The elbow of a 50 kg robot arm joins two crossing drives. Datum: the elbow axis, along y; the forearm points to -x, z is up.

- Elbow reducer: at y 180, facing +y, 240 mm pilot, sixteen M12 on 275 mm.
- Its motor: at y 14, facing -y, 114.3 mm pilot, four M12 on 200 mm.
- Forearm reducer: on an axis along x at z 185, at x -360, facing -x, 222 mm pilot, twelve M10 on 246 mm.
- Its motor: at x -140, y -94.5, z 185, facing +x, 110 mm pilot, four M8 on 145 mm.
- Cable tube seal: 62 x 7 mm, at x -140 on the forearm axis.
- Harness clamp: one M8 stud, 10 mm long, on the disc's rim at x -117, y 166, z 106.
- A tool's brackets: four M5 at y -152, x -286 and -262, z 205 and 227; two M5 at y -159.5, x -174, z 139 and 231.

Peak torques are 3.9 kN m at the elbow and 0.98 at the forearm; a crash bends these joints with about 7 and over 4 kN m. Both gear rooms hold grease at up to 0.2 bar and need filling and level openings. The elbow turns 65° down and 165° up beside the lower arm. Its mass hangs 1,035 mm from the shoulder. 300 a year.

Two closed grease rooms at right angles, with drive seats facing four ways, suit a cored casting. Sand casting fits 300 a year, and A356 aluminium, heat treated to T6 for the sake of its threads, keeps the weight off the shoulder.

The shape follows the two axes. A 308 mm disc carries the elbow reducer, and a 286 mm barrel the forearm reducer. A hollow gusset that widens as it rises ties them together, so the forearm's bending enters the disc over a broad root. Behind the reducer's seat, the barrel's walls are about 12 mm thick.

The pattern parts on y = 0, through the forearm axis, with 1.2° of draft. Along the gusset the parting steps up to the disc's near edge, at about y 109, since a flat one would lock under the disc. Separate cores form the barrel and the elbow room. Every seat has 3 mm of stock, and one casting holds all four drive faces, so machining sets their positions to each other.

Threads in aluminium need depth: the M12 holes are tapped 25 or 26 mm and the M10 holes 25 mm, more than twice their diameters. Recesses at the motor pilots take O-rings, and four ports with M10 x 1 threads serve filling and levels: three in the barrel, and one for the level of the elbow room. That room is filled through a port in the middle of its reducer's output face.

CAD program (CadQuery, mm):

```python
"""Elbow housing."""

import math
import cadquery as cq

ELBOW_RISE = 185
STOCK = 3  # on every machined face of a casting
DRAFT = 1.2
LEAD_IN = 1
PRINT = 45  # how far a core stands out of its casting


def polar(radius, angle, centre=(0, 0)):
    return centre[0] + radius * math.cos(math.radians(angle)), centre[1] + radius * math.sin(math.radians(angle))


def circle_of(count, diameter, start=0, centre=(0, 0)):
    return [polar(diameter / 2, start + 360 * k / count, centre) for k in range(count)]


def grid(xs, ys):
    return [(x, y) for x in xs for y in ys]


def facing(origin, way, x_dir=None):
    """A plane that looks along way; its x is the robot's x, or up where it looks along x."""
    return cq.Plane(origin, x_dir or ((0, 0, 1) if abs(way[0]) > 0.99 else (1, 0, 0)), way)


def on_rim(radius, angle, y):
    """A plane that looks outward from a round about the y axis."""
    (x, z), (out, up) = polar(radius, angle), polar(1, angle)
    return facing((x, y, z), (out, 0, up), FAR)


UP = (0, 0, 1)
AHEAD = (-1, 0, 0)
BACK = (1, 0, 0)
FAR = (0, 1, 0)
NEAR = (0, -1, 0)
ABOUT_Y = facing((0, 0, 0), FAR)
METRIC = {  # pitch, core
    5: (0.8, 4.2),
    8: (1.25, 6.8),
    10: (1.5, 8.5),
    12: (1.75, 10.2),
}


class Screws:
    """A set of like screws: grip is what lies under their heads, spots are their places on the joint face."""

    def __init__(self, size, length, grip, spots):
        pitch, self.core = METRIC[size]
        self.size = size
        self.spots = spots
        self.tapped = math.ceil(length - grip + 1.5 * pitch)
        self.drilled = math.ceil(self.tapped + 2 * pitch)


class Reducer:
    def __init__(self, pilot, case_screws):
        self.pilot = pilot
        self.case_screws = case_screws


class Motor:
    def __init__(self, frame, pilot, screws):
        self.frame = frame
        self.pilot = pilot
        self.screws = screws


J3_REDUCER = Reducer(240, Screws(12, 45, 22, circle_of(16, 275, 11.25)))
J4_REDUCER = Reducer(222, Screws(10, 40, 18, circle_of(12, 246, 15)))
SEAT_DEPTH = 20
GLAND = (2.7, 1.5)
RECESS_LEAD_IN = 0.5  # under the recess that holds an O-ring round a motor's pilot
MAIN_MOTOR = Motor(174, 114.3, Screws(12, 40, 18, circle_of(4, 200, 45)))
J4_MOTOR = Motor(130, 110, Screws(8, 30, 12, circle_of(4, 145, 45)))
MOTOR_SEAT_DEPTH = 6
J3_SEAT = facing((0, 180, 0), FAR)
J4_SEAT = facing((-360, 0, ELBOW_RISE), AHEAD)
J4_STAGE = (1.5, 36, 90)  # module, pinion, wheel


def centres(module, pinion, wheel):
    return module * (pinion + wheel) / 2


J3_MOTOR_SEAT = facing((0, 14, 0), NEAR)
J4_MOTOR_SEAT = facing((-140, -centres(*J4_STAGE), ELBOW_RISE), BACK, FAR)
DISC_R, DISC_NEAR = 154, 100
BARREL_R, BARREL_BACK, BARREL_DOME = 143, -162, 72
GUSSET_ROWS = [(-138, -56, -10, 104, 174, 10), (-80, -126, -60, 76, 175, 14), (-10, -178, -92, 34, 176, 18), (50, -236, -116, -16, 172, 26), (125, -290, -146, -66, 136, 36), (185, -300, -186, -70, 70, 44)]
GUSSET_ROOM = [(-60, -124, -84, 84, 160, 8), (-10, -162, -104, 50, 162, 9), (50, -218, -130, 2, 158, 15), (110, -266, -154, -42, 132, 24)]
MARK_PAD, MARK_PAD_Y = (-342, -222, ELBOW_RISE - 46, ELBOW_RISE + 52), -152
MARK_PAD_SCREWS = Screws(5, 8, 0, grid((-286, -262), (ELBOW_RISE + 20, ELBOW_RISE + 42)))  # for a tool's brackets
VALVE_PAD, VALVE_PAD_HALF = (-330, -276, ELBOW_RISE + 130, ELBOW_RISE + BARREL_R + 7), 20
PORT_BOSS = (34, 4)
PEDESTAL_SIDE = facing(J4_MOTOR_SEAT.origin - cq.Vector(0, J4_MOTOR.frame / 2, 0), NEAR)
PEDESTAL_SCREWS = Screws(5, 8, 0, grid((-34,), (-46, 46)))  # for a tool's cable bracket
SEAL_BOSS_R = 44
J4_SEAL = (50, 62, 7)
J4_SEAL_SEAT = facing((J4_MOTOR_SEAT.origin.x, 0, ELBOW_RISE), BACK)
PORT = 10
J4_LEVEL = 23
ELBOW_PORTS = [(on_rim(DISC_R + 1, 20, 126), 19),
               (facing(J4_MOTOR_SEAT.origin + cq.Vector(-48, -J4_MOTOR.frame / 2 - PORT_BOSS[1], 0), NEAR), 26),
               (facing((-252, 0, ELBOW_RISE + BARREL_R - 4), UP), 13),
               (facing((-290, *polar(BARREL_R - 4, J4_LEVEL, (0, ELBOW_RISE))), (0, *polar(1, J4_LEVEL))), 13)]
MARK_D, MARK_DEPTH, MARK_POINT, MARK_INSET = 3, 1.5, 0.9, 5
ELBOW_MARK = on_rim(DISC_R, -90, J3_SEAT.origin.y - 2 * MARK_INSET)
CLAMP_BOSS = 24
ELBOW_CLAMP_STUD = Screws(8, 10, 0, [(0, 0)])
ELBOW_CLAMP_SEAT = on_rim(DISC_R + 4, 138, 166).rotated((0, DRAFT, 0))


def outline(corners, plane="XY", z=0):
    """A closed wire through corners (x, y) or (x, y, radius), drawn z above a plane."""
    points = [cq.Vector(c[0], c[1]) for c in corners]
    bends = []
    for k, (point, corner) in enumerate(zip(points, corners)):
        if len(corner) < 3 or not corner[2]:
            bends.append((point, None, point))
            continue
        a, b = (points[k - 1] - point).normalized(), (points[(k + 1) % len(points)] - point).normalized()
        half, r = math.acos(a.dot(b)) / 2, corner[2]
        bends.append((point + a * (r / math.tan(half)), point + (a + b).normalized() * (r / math.sin(half) - r), point + b * (r / math.tan(half))))
    here = bends[0][0]
    path = cq.Workplane(plane).workplane(offset=z).moveTo(here.x, here.y)
    for start, middle, end in bends:
        if (start - here).Length > 1e-6:
            path = path.lineTo(start.x, start.y)
        if middle is not None:
            path = path.threePointArc((middle.x, middle.y), (end.x, end.y))
        here = end
    return path.close()


def oblong(x0, x1, y0, y1, radius=0):
    return [(x0, y0, radius), (x1, y0, radius), (x1, y1, radius), (x0, y1, radius)]


def panel(size, radius=0):
    return oblong(-size / 2, size / 2, -size / 2, size / 2, radius)


def pad(corners, plane, z0, z1):
    """Extrudes an outline from z0 to z1 of a plane."""
    return outline(corners, plane, z0).extrude(z1 - z0)


def blend(sections, plane="XY", ruled=True):
    """Lofts through (z, corners) pairs of a plane."""
    return cq.Workplane(obj=cq.Solid.makeLoft([outline(corners, plane, z).val() for z, corners in sections], ruled))


def drawn(corners, plane, height, edge, both=False):
    """Extrudes an outline from a plane, with draft; edge rounds the rim at the end."""
    half = outline(corners).extrude(height, taper=DRAFT).faces(">Z").edges().fillet(edge)
    if both:
        half = half.mirror("XY", union=True)
    return cq.Workplane(obj=half.val().moved(cq.Location(plane)))


def seam(body, feature, radius):
    """Adds a feature and blends it into what it stands on."""
    joined = body.union(feature)
    old = body.val().Edges() + feature.val().Edges()
    new = cq.Compound.makeCompound(joined.val().Edges()).cut(*old).Edges()
    return joined.newObject(sorted(new, key=lambda e: e.positionAt(0.5).z)).fillet(radius).clean()


def turned(corners, plane, spots=((0, 0),)):
    """The solids that a half section (radius, z[, corner radius]) sweeps about the normal of a plane."""
    tool = outline(corners, "XZ").revolve(360, (0, 0), (0, 1)).val()
    return cq.Workplane().newObject([tool.moved(cq.Location(plane) * cq.Location((x, y, 0))) for x, y in spots])


def cylinder(plane, diameter, z0, z1):
    return cq.Workplane(plane).workplane(offset=z0).circle(diameter / 2).extrude(z1 - z0)


def lean(height):
    return height * math.tan(math.radians(DRAFT))


def face_off(plane, diameter):
    """The stock on a round face."""
    return cylinder(plane, diameter, 0, STOCK + 1)


def seat(plane, diameter, depth):
    """An H7 seat with its lead-in, sunk below a plane."""
    r = diameter / 2
    return turned([(0, -depth), (r, -depth), (r, -LEAD_IN), (r + LEAD_IN, 0), (0, 0)], plane)


def motor_seat(plane, motor):
    """An H7 seat with a recess at its mouth, in which the motor's flange squeezes an O-ring."""
    r, (wide, deep) = motor.pilot / 2, GLAND
    return turned([(0, -MOTOR_SEAT_DEPTH), (r, -MOTOR_SEAT_DEPTH), (r, -deep - RECESS_LEAD_IN), (r + RECESS_LEAD_IN, -deep), (r + wide, -deep), (r + wide, 0), (0, 0)], plane)


def tap(plane, screws):
    """Tapped holes below a plane."""
    major, core = screws.size / 2, screws.core / 2
    return turned([(0, 0), (major, 0), (major, -screws.tapped), (core, -screws.tapped), (core, -screws.drilled), (0, -screws.drilled - drill_point(2 * core))], plane, screws.spots)


def drill_point(diameter):
    return diameter / 2 * math.tan(math.radians(20))


def pedestal(plane, motor, depth):
    return blend([(z, panel(size, motor.frame / 10)) for z, size in ((-depth, motor.frame + 2 * lean(depth)), (STOCK, motor.frame))], plane)


BARREL_AXIS = facing((0, 0, ELBOW_RISE), BACK)


def leaning(x0, x1, y0, y1, radius):
    """An oblong that narrows toward +y."""
    draft = 2 * lean(y1 - y0)
    return [(x0 - draft / 2, y0, radius), (x1 + draft / 2, y0, radius), (x1 - draft / 2, y1, radius), (x0 + draft / 2, y1, radius)]


def elbow_skin():
    """Parted on y = 0, through the J4 axis; the parting steps up to the near edge of the disc."""
    front, face = J4_SEAT.origin.x - STOCK, J3_SEAT.origin.y + STOCK
    skin = turned([(0, front), (BARREL_R, front), (BARREL_R, front + 26), (BARREL_R - 3, front + 32), (BARREL_R - 5, BARREL_BACK, BARREL_DOME), (0, BARREL_BACK)], BARREL_AXIS)
    skin = seam(skin, blend([(z, leaning(*row)) for z, *row in GUSSET_ROWS], ruled=False), 20)
    skin = seam(skin, turned([(0, DISC_NEAR), (DISC_R + lean(face - DISC_NEAR), DISC_NEAR, 9), (DISC_R, face), (0, face)], ABOUT_Y), 6)
    skin = skin.union(pedestal(J3_MOTOR_SEAT, MAIN_MOTOR, 95))
    half, wider = J4_MOTOR.frame / 2, J4_MOTOR.frame / 2 + lean(J4_MOTOR.frame)
    corners = [(x, y, J4_MOTOR.frame / 10) for x, y in ((-half, -half), (half, -wider), (half, wider), (-half, half))]
    skin = seam(skin, pad(corners, J4_MOTOR_SEAT, -110, STOCK), 3)
    skin = skin.union(turned([(0, -38), (SEAL_BOSS_R + 2, -38), (SEAL_BOSS_R, STOCK), (0, STOCK)], J4_SEAL_SEAT))
    skin = skin.union(turned([(0, -8), (PORT_BOSS[0] / 2 + 1, -8), (PORT_BOSS[0] / 2, 0, 2), (0, 0)], ELBOW_PORTS[1][0]))
    # pads for the harness clamp and for a tool's brackets and valves
    skin = skin.union(pad([(-56, -CLAMP_BOSS / 2 - 2), (12, -CLAMP_BOSS / 2, 6), (12, CLAMP_BOSS / 2, 6), (-56, CLAMP_BOSS / 2 + 2)], ELBOW_CLAMP_SEAT, -10, 0))
    skin = seam(skin, drawn(oblong(*MARK_PAD, 8), facing((0, -100, 0), NEAR), -MARK_PAD_Y - 100, 4), 2)
    return seam(skin, drawn(oblong(*VALVE_PAD, 4), facing((0, 0, 0), NEAR), VALVE_PAD_HALF, 2, both=True), 5)


def barrel_core():
    front, back = J4_SEAT.origin.x, BARREL_BACK - 13
    cavity, mouth = J4_REDUCER.pilot / 2 - STOCK, J4_SEAL[1] / 2 - STOCK
    barrel = turned([(0, front - PRINT), (cavity, front - PRINT), (cavity, front + 38), (128, front + 48, 8), (126, back, 58), (mouth, back), (mouth, back + 38 + PRINT), (0, back + 38 + PRINT)], BARREL_AXIS)
    neck = J4_MOTOR.pilot / 2 - STOCK
    return barrel.union(turned([(0, -100), (44, -100, 8), (44, -16), (neck, -10), (neck, PRINT), (0, PRINT)], J4_MOTOR_SEAT))


def shoulder_core():
    cavity, neck, floor = J3_REDUCER.pilot / 2 - STOCK, MAIN_MOTOR.pilot / 2 - STOCK, DISC_NEAR + 14 - J3_SEAT.origin.y
    face = J3_MOTOR_SEAT.origin.y - J3_SEAT.origin.y
    shoulder = turned([(0, PRINT), (cavity, PRINT), (cavity, -38), (cavity + 20, -44, 5), (cavity + 20, floor, 8), (72, floor, 8), (72, face + 38, 8), (neck, face + 28), (neck, face - PRINT), (0, face - PRINT)], J3_SEAT)
    # the gusset's hollow joins the grease room of J3
    gusset = (
        blend([(z, oblong(*row)) for z, *row in GUSSET_ROOM], ruled=False)
        .cut(cylinder(BARREL_AXIS, 2 * BARREL_R - 4, J4_SEAT.origin.x, BARREL_BACK + 40))
        .cut(cylinder(ABOUT_Y, 2 * DISC_R - 8, 134, 200))
    )
    return shoulder.union(gusset)


elbow = elbow_skin().cut(barrel_core()).cut(shoulder_core())
for plane, reducer, across in ((J3_SEAT, J3_REDUCER, 2 * DISC_R), (J4_SEAT, J4_REDUCER, 2 * BARREL_R)):
    elbow = (
        elbow.cut(face_off(plane, across + 12))
        .cut(seat(plane, reducer.pilot, SEAT_DEPTH))
        .cut(tap(plane, reducer.case_screws))
    )
for plane, motor in ((J3_MOTOR_SEAT, MAIN_MOTOR), (J4_MOTOR_SEAT, J4_MOTOR)):
    elbow = (
        elbow.cut(pad(panel(motor.frame + 8, motor.frame / 10), plane, 0, STOCK + 1))
        .cut(motor_seat(plane, motor))
        .cut(tap(plane, motor.screws))
    )
elbow = elbow.cut(face_off(J4_SEAL_SEAT, 2 * SEAL_BOSS_R + 4)).cut(seat(J4_SEAL_SEAT, J4_SEAL[1], J4_SEAL[2]))
for plane, wall in ELBOW_PORTS:
    elbow = elbow.cut(cylinder(plane, PORT, -wall - 1, 2))
elbow = (
    elbow.cut(tap(ELBOW_CLAMP_SEAT, ELBOW_CLAMP_STUD))
    .cut(tap(facing((0, MARK_PAD_Y, 0), NEAR), MARK_PAD_SCREWS))
    .cut(tap(PEDESTAL_SIDE, PEDESTAL_SCREWS))
    .cut(turned([(0, 2), (MARK_D / 2, 2), (MARK_D / 2, -MARK_DEPTH), (0, -MARK_DEPTH - MARK_POINT)], ELBOW_MARK))
)

result = elbow
```
